A rocking lever on our hedge cutter needs covering, so that twigs and hands stay out. Datum: the lever's pivot axis and the top of the fixed cap over it, x forward.

The lever's long arm reaches 132 mm forward, has an end of 17 mm radius and swings 16.8° each way. Its highest bolt head passes 5.1 mm below the datum face, and the lever's lower face is 44.5 mm below it. A link leaves the arm's end toward the near side and must stay free. The joint there is greased every two hours with the cover on, from the far side. A separate guard covers the rest of the lever.

The cap has two M8 threads at x = 52, y = ±18. An M16 bolt head, 24 mm across flats, stands on it at the axis. There is no working load beyond branches brushing past. We need 200 a year.

The cap is already the highest fixed point over the lever, so the hood is a flat sheet lying on it, held by the two M8 screws. That leaves 5.1 mm over the moving bolt head.

It is 3.04 mm S235, stiff enough to hang well past its screws when branches push on it. The top covers the pivot and the swing of the arm, all but the last 3 mm on the near side, where the link leaves. The arm's end reaches 55 mm to the far side, and the sheet goes to 70 mm.

At the front it folds down with a 10 mm radius into a skirt, 5 mm clear of the arm's end. The skirt drops 48 mm, just below the lever's lower face, to keep twigs out on the hedge side. Near and far sides stay open: one lets the link out, the other lets in the grease gun. So the hood does not keep hands out there: the arm's end passes 15 mm inside the far edge and 3 mm outside the near one. For this reason it carries a 50 mm warning sign on its top, ahead of the screws: stop the engine and take out the key before greasing or reaching in. The sign only warns; it holds no hand back.

A 32 mm hole clears the pivot bolt's head. The piece is laser cut, folded once and painted. The sign is a weatherproof sticker, put on when the paint is dry.

The model, in CadQuery:

```python
"""Hood. x = 0 is its rear edge, 40 mm behind the lever's pivot axis; y points to the far side, and z = 0 lies on the cap."""

import math

import cadquery as cq

T3 = 3.04
CLEAR = {5: 5.5, 6: 6.6, 8: 9, 10: 11, 12: 13.5, 14: 15.5, 16: 17.5}  # clearance holes
HOOD_BOLTS = [(52, -18), (52, 18)]
HOOD_X, HOOD_Y, HOOD_R, HOOD_SKIRT = (-40, 144), (-52, 70), 10, 38  # from the pivot

(x0, x1), (near, far) = HOOD_X, HOOD_Y
t = T3
r = HOOD_R
length = x1 - x0

# Top, over the pivot, the long arm and its end of the link. The warning sign, a 50 mm sticker, goes on it ahead of the screws
top = (
    cq.Workplane("XY")
    .polyline([(0, near - 15), (70, near - 15), (85, near), (length, near), (length, far), (70, far), (0, 30)])
    .close()
    .extrude(t)
    .edges("|Z and <X")
    .fillet(25)
    .faces(">Z")
    .workplane(origin=(-x0, 0, 0))
    .hole(2 * 16)
    .pushPoints(HOOD_BOLTS)
    .hole(CLEAR[8])
)

# Bend down to the skirt
c = math.sqrt(0.5)
bend = (
    cq.Workplane("XZ", origin=(length, far, -r))
    .moveTo(0, r)
    .threePointArc((r * c, r * c), (r, 0))
    .lineTo(r + t, 0)
    .threePointArc(((r + t) * c, (r + t) * c), (0, r + t))
    .close()
    .extrude(far - near)
)

# Front skirt
skirt = (
    cq.Workplane("YZ", origin=(length + r, 0, -r))
    .polyline([(near, 0), (near + 15, -HOOD_SKIRT), (far, -HOOD_SKIRT), (far, 0)])
    .close()
    .extrude(t)
)

result = top.union(bend).union(skirt)
```
